- Holds the idler pulley at the front end of a printer's bed belt and passes the belt's pull to a tension stud.
- Datum: the idler's axis, which lies across the machine, at the belt's mid-plane.
- Idler: flanges 18 mm in diameter, inner race 9 mm long, bore 5 mm, on an M5 bolt with 1 mm washers and a 3.5 mm high head on the left.
- Stud: an M5 hexagon screw, head 8 mm across flats and 3.5 mm high, pointing forward on the belt's centre line. It must not turn when its nut is turned.
- A fixed bar's inner face is 26 mm ahead of the axis. Leave a few millimetres for tensioning.
- The moving bed passes 10 mm above the axis, and a bearing housing on it passes 16 mm to the left.
- Pull: 60 N, steady. Indoor use.
- 20 a year.

The passing bed sets the outside. A height of 17 mm leaves 1.5 mm under it. A width of 21 mm puts the bolt's head at 10.5 + 1 + 3.5 = 15 mm, 1 mm clear of the housing's path.

The slot is 9.4 mm wide for the 9 mm race, so the bolt closes the arms onto the race with no loose washers inside. It flares at its mouth to let the idler in. Each arm is 5.8 mm thick. Across the 5.2 mm bolt hole 5.8 x 11.8 = 68 mm² remains, which carries 30 N at 0.4 MPa.

A hexagonal pocket, 8.3 mm across, stops the stud's head from turning, with 6 mm of material in front of it to take the pull. The fork ends 22 mm ahead of the axis, so 4 mm is left for tensioning.

It is printed solid in PETG, lying flat, so that the layers run along the arms and the belt does not pull them apart.

The part in build123d (millimetres):

```python
"""Y fork."""

from build123d import *

IDLER_D = 18
IDLER_W = 9
IDLER_PLAY = 0.4
FORK_W, FORK_H, FORK_BACK, FORK_SEAT, FORK_FRONT = 21, 17, 7, 16, 22
ADD = Mode.ADD
CUT = Mode.SUBTRACT
X, Y, Z = Vector(1, 0, 0), Vector(0, 1, 0), Vector(0, 0, 1)
AXES = {"x": (Plane.YZ, X), "y": (Plane.XZ, Y), "z": (Plane.XY, Z)}
ORIGIN = [(0, 0)]


def about(middle, size):
    return middle - size / 2, middle + size / 2


def mirrored(half):
    """A whole outline from its half at positive u."""
    return [*half, *((-u, v) for u, v in reversed(half))]


def sweep_along(axis, sketch, span, mode):
    """Extrudes a sketch over a span of the axis; the sketch's u and v are the other two axes in their order."""
    plane, way = AXES[axis]
    extrude(Pos(way * min(span)) * (plane * sketch), amount=max(span) - min(span), dir=way, mode=mode)


def prism(axis, outline, span, mode=ADD):
    with BuildSketch() as sketch:
        Polygon(*outline, align=None)
    sweep_along(axis, sketch.sketch, span, mode)


def rounds(axis, points, d, span, mode=ADD):
    with BuildSketch() as sketch:
        with Locations(*points):
            Circle(d / 2)
    sweep_along(axis, sketch.sketch, span, mode)


def holes(axis, points, d, span):
    rounds(axis, points, d, span, CUT)


def hexagons(axis, points, across, span, mode=CUT, turn=0):
    with BuildSketch() as sketch:
        with Locations(*points):
            RegularPolygon(across / 2, 6, major_radius=False, rotation=turn)
    sweep_along(axis, sketch.sketch, span, mode)


def turned(profile, at=Location(), mode=ADD):
    """Revolves (radius, z) points about the z axis of a place."""
    with BuildSketch(Plane.XZ) as sketch:
        Polygon(*profile, align=None)
    add(at * Solid.revolve(sketch.sketch.face(), 360, Axis.Z), mode=mode)


def lead_in(point, way, d, size=0.5):
    """The chamfer at the mouth of a bore; way points out of it."""
    turned([(0, 0), (d / 2 + size, 0), (d / 2 - size, -2 * size), (0, -2 * size)], aim(point, way), CUT)


def fork_slot(width, floor, mouth, flare=0.6):
    """The outline of a slot along v, with a lead-in at its mouth."""
    return mirrored([(width / 2, floor), (width / 2, mouth - 2 * flare), (width / 2 + flare, mouth)])


def aim(point, way, across=None):
    """The place at a point whose z axis points that way, and whose x axis points across."""
    return Location(Plane(origin=point, z_dir=way, x_dir=across or (Y if abs(Vector(way).X) > 0.9 else X)))


with BuildPart() as fork:
    prism("z", mirrored([(FORK_W / 2 - 3, -FORK_FRONT), (FORK_W / 2, 3 - FORK_FRONT), (FORK_W / 2, FORK_BACK - 1), (FORK_W / 2 - 1, FORK_BACK)]), about(0, FORK_H))
    prism("z", fork_slot(IDLER_W + IDLER_PLAY, -IDLER_D / 2 - 1.5, FORK_BACK), about(0, FORK_H), CUT)
    holes("x", ORIGIN, 5.2, about(0, FORK_W))
    lead_in((-FORK_W / 2, 0, 0), -X, 5.2, 0.3)
    holes("y", ORIGIN, 5.2, (-FORK_FRONT, 0))
    hexagons("y", ORIGIN, 8.3, (-FORK_SEAT, 0), turn=30)                   # holds the stud's head

result = fork.part
```
